- The journal on which a small air cylinder rocks in its bracket; one each side.
- Datum: the flat on the cylinder's cap, y = 0, with y outward (mm).
- Bracket ear: from y = 1.6 to 4.25, with a reamed 8.0 hole.
- An M5 socket screw with an 8.5 head passes through the collar into the cap. It must be fully tight while the ear stays free.
- The collar also keeps the cylinder from moving sideways by more than a few tenths.
- Motion: 13.6° of rocking at each stroke.
- Load: 157 N on each collar at the highest air pressure.
- Indoors, 12,000 a year.

If the screw clamped the ear itself, it would either pinch the joint or have to stay loose. A steel sleeve longer than the distance to the ear's outer face solves this: the screw presses the sleeve on the cap, and the ear turns round it.

The sleeve is 4.5 mm long, 0.25 mm more than the ear needs, and 7.9 mm in diameter for 0.1 mm of play in the hole. Bearing pressure is 157 / (7.9 × 2.65) = 7.5 MPa, so plain steel is enough and a bush isn't needed.

A flange 9.2 mm across and 0.5 mm thick overlaps the hole's edge by 0.6 mm and limits side movement. The bore is 5.1 mm for the M5 screw, and the inner end has a 0.3 mm chamfer to enter the ear. The fillet under the screw's head can be 5.7 mm across, 0.3 mm a side more than the bore, so on a sharp edge the head would sit on its fillet and not flat on the flange. The bore's outer edge therefore has a 0.4 mm chamfer at 45°, which opens it to 5.9 mm.

Sleeve, shoulder and bore are turned in one chucking from 11SMnPb30 bar, so they run true. Zinc plated.

The model, in CadQuery:

```python
"""Pivot collar. Clamped on the front cap by its screw; the sleeve turns in the bracket's ear, the flange keeps it sideways. The cap's flat is z = 0, and z points outward: it is the brief's y."""

import cadquery as cq

BRACKET_W = 37
EAR_HOLE = 8  # reamed for the pivot collar
CAP_AF = 28.5
COLLAR_FLANGE_D, COLLAR_FLANGE_T, COLLAR_BORE = 9.2, 0.5, 5.1
COLLAR_PLAY, SLEEVE_PLAY = 0.25, 0.1  # beside each ear, and in its hole
LEAD_IN = 0.3
HEAD_RELIEF = 0.4  # clears the fillet under the screw's head, up to 5.7 across
COLLAR_SLEEVE_L = (BRACKET_W - CAP_AF) / 2 + COLLAR_PLAY

collar = (
    cq.Workplane("XY")
    .circle((EAR_HOLE - SLEEVE_PLAY) / 2)
    .extrude(COLLAR_SLEEVE_L)
    .faces("<Z")
    .edges()
    .chamfer(LEAD_IN)
    .faces(">Z")
    .workplane()
    .circle(COLLAR_FLANGE_D / 2)
    .extrude(COLLAR_FLANGE_T)
    .faces(">Z")
    .workplane()
    .hole(COLLAR_BORE)
    .faces(">Z")
    .edges(cq.selectors.RadiusNthSelector(0))
    .chamfer(HEAD_RELIEF)
)

result = collar
```
